Under a satellite's flat bottom plate, the datum, sits the piece by which one central M12 bolt holds it to its mount with 40 kN, while launch adds 7.0 kN sideways at 202 mm above the datum and 3.9 kN along the axis. The mount's collar has its seat 15 mm below the datum, 104 mm in inside and 113 mm in outside radius, and must centre the satellite; the bolt comes from below, with its tip 37 mm under the datum, and a deck 46 mm down is open only within 18 mm radius, to a depth of 67 mm. The plate gives eight M6 screws and two 4 mm pins at 100 mm radius (screws every 45° from 22.5°, pins on x), and 14 mm plungers at x ±65, 12 mm posts at y -40, 40 and 76 and a 14 mm umbilical at y -68 pass freely; one is made a year.

If the bolt pulled on the bottom plate, 40 kN would bend it. So the thread sits in a hub of this ring, and a conical web carries the pull out to the rim, mostly as tension. The web tapers from about 9 mm at the hub to 4 mm at the rim, measured along the axis, because the load spreads over a growing circle. The hub gives the M12 21 mm of thread.

I choose 7075 for its strength: I estimate 225 MPa at the worst place, still to be tested. The stock is of temper T73, because the stronger T6 can crack by stress corrosion under the bolt's lasting pull; T73 resists this and still yields only above 300 MPa. Each window leaves 4 mm all round what passes through it.

Thread, seat and spigot are turned in one chucking, so the bolt pulls square to the seat. The spigot is 10 mm long with 0.1 mm of radial play, and its tapered end would find the collar from 5 mm aside, but the windows pass over the posts and plungers first, and let the satellite down only if it is within 4 mm. The most loaded M6 carries about 4 kN at launch.

CAD program (FreeCAD, mm):

```python
"""Separation ring, of aluminium 7075-T73: T6 can crack by stress corrosion under the bolt's lasting pull."""

import FreeCAD as App
import Part
from FreeCAD import Vector
from math import atan2, cos, degrees, hypot, radians, sin, tan

BOTH = (-1, 1)
PITCH = {2.5: 0.45, 3: 0.5, 4: 0.7, 5: 0.8, 6: 1, 8: 1.25, 10: 1, 12: 1}  # the fine M10 and M12 are not used here: the hub's thread is M12 x 1.75
MOUNT_H = 335
STRUTS = 8
STRUT_ANGLES = [360 / STRUTS * k for k in range(STRUTS)]
BETWEEN_ANGLES = [a + 180 / STRUTS for a in STRUT_ANGLES]
COLLAR_R = 113
PARTING_Z = 320
COLLAR_MOUTH_R = 104
SPRING_X = 65
PLUNGER_D = 14
RELEASE_BOLT_D = 12
CLOCK_Y = 76
RING_H = MOUNT_H - PARTING_Z
RING_BORE_R = 94
RING_SCREW_R = 100
RING_SPIGOT_L = 10
RING_LEAD = 5
RING_PIN_D = 4
RING_PIN_IN = 8
HUB_D, HUB_TOP, HUB_END, HUB_FLAT_D = 26, 37, 58, 28
WEB_ROOT, WEB_EDGE, WEB_EDGE_T, WEB_FILLET, WEB_ROOM = 46, 12, 4, 6, 4  # what passes through the web has room all round
SWITCH_Y = 40
STRIKER_D = 12
UMBILICAL_Y = -68
UMBILICAL_D = 14


def polar(r, angle):
    return r * cos(radians(angle)), r * sin(radians(angle))


def circle_of(r, count, first=0):
    return [polar(r, first + 360 / count * k) for k in range(count)]


def tap_drill(d):
    return round(d - PITCH[d] + 0.001, 2 if d < 3 else 1)


def pilot_depth(d, depth):
    return depth + 2 * PITCH[d]


def drill_point(d):
    return d / 2 / tan(radians(59))


def chamfered(profile):
    """A profile of (r, z) and (r, z, chamfer) corners, as a list of (r, z)."""
    out = []
    for k, p in enumerate(profile):
        if len(p) == 2:
            out.append(p)
        else:
            for q in (profile[k - 1], profile[(k + 1) % len(profile)]):
                share = p[2] / hypot(q[0] - p[0], q[1] - p[1])
                out.append((p[0] + (q[0] - p[0]) * share, p[1] + (q[1] - p[1]) * share))
    return out


def turned(wire):
    return Part.Face(wire).revolve(Vector(0, 0, 0), Vector(0, 0, 1), 360)


def hole_shapes(table):
    """What the drills and taps of a hole table take out."""
    shapes = []
    for name, kind, d, depth, spots in table:
        r = d / 2
        if kind == "tap":
            core, end = tap_drill(d), pilot_depth(d, depth)
            wall = [(r, -1), (r, depth), (core / 2, depth), (core / 2, end), (0, end + drill_point(core))]
        else:
            wall = [(r, -1), (r, depth), (0, depth + drill_point(d))]
        points = [Vector(x, 0, -z) for x, z in [(0, -1)] + wall + [(0, -1)]]
        cutter = turned(Part.makePolygon(points))
        shapes += [cutter.translated(Vector(x, y, 0)) for x, y in spots]
    return shapes


SWITCH_PLACES = [(0, s * SWITCH_Y) for s in BOTH]
DECK_POSTS = SWITCH_PLACES + [(0, CLOCK_Y)]
PLUNGER_PLACES = [(s * SPRING_X, 0) for s in BOTH]
RING_SCREWS = [polar(RING_SCREW_R, a) for a in BETWEEN_ANGLES]
RING_PINS = circle_of(RING_SCREW_R, 2)
SPIGOT_END = -RING_H - RING_SPIGOT_L
WEB_SLOPE = degrees(atan2(WEB_ROOT - WEB_EDGE, RING_BORE_R - HUB_D / 2))
WEB_KNEE = WEB_FILLET * tan(radians(45 + WEB_SLOPE / 2))
WEB_TANGENT = (RING_BORE_R - polar(WEB_KNEE, WEB_SLOPE)[0], -WEB_EDGE - polar(WEB_KNEE, WEB_SLOPE)[1])
BORE_TANGENT = (RING_BORE_R, -WEB_EDGE - WEB_KNEE)
RING_HUB = [(HUB_FLAT_D / 2, -HUB_TOP), (RELEASE_BOLT_D / 2, -HUB_TOP), (RELEASE_BOLT_D / 2, -HUB_END), (HUB_D / 2, -HUB_END, 2), (HUB_D / 2, -WEB_ROOT)]
RING_RECESS = [BORE_TANGENT, (RING_BORE_R, SPIGOT_END)]
RING_RIM = [(COLLAR_MOUTH_R - RING_LEAD, SPIGOT_END), (COLLAR_MOUTH_R - 0.1, -RING_H - 3), (COLLAR_MOUTH_R - 0.1, -RING_H), (COLLAR_R, -RING_H, 0.5),
            (COLLAR_R, 0, 0.5), (RING_BORE_R, 0, 0.5), (RING_BORE_R, WEB_EDGE_T - WEB_EDGE)]
WEB_WINDOWS = [(place, d + 2 * WEB_ROOM) for places, d in ((PLUNGER_PLACES, PLUNGER_D), (DECK_POSTS, STRIKER_D), ([(0, UMBILICAL_Y)], UMBILICAL_D)) for place in places]
SEPARATION_RING_HOLES = [
    ("plate screws", "tap", 6, 12, RING_SCREWS),
    ("locating pins", "drill", RING_PIN_D, RING_PIN_IN + 2, RING_PINS)]

# half section, from the bore round to the web's underside, closed by the fillet between them
points = [Vector(r, 0, z) for r, z in chamfered(RING_RECESS + RING_RIM + RING_HUB + [WEB_TANGENT])]
centre = Vector(RING_BORE_R - WEB_FILLET, 0, BORE_TANGENT[1])
to_corner = Vector(RING_BORE_R, 0, -WEB_EDGE) - centre
middle = centre + to_corner * (WEB_FILLET / to_corner.Length)
fillet = Part.Arc(points[-1], middle, points[0]).toShape()
ring = turned(Part.Wire(Part.makePolygon(points).Edges + [fillet]))

windows = [Part.makeCylinder(d / 2, HUB_END + 2, Vector(x, y, -HUB_END - 1)) for (x, y), d in WEB_WINDOWS]
ring = ring.cut(windows + hole_shapes(SEPARATION_RING_HOLES))

result = ring
Part.show(result)
```
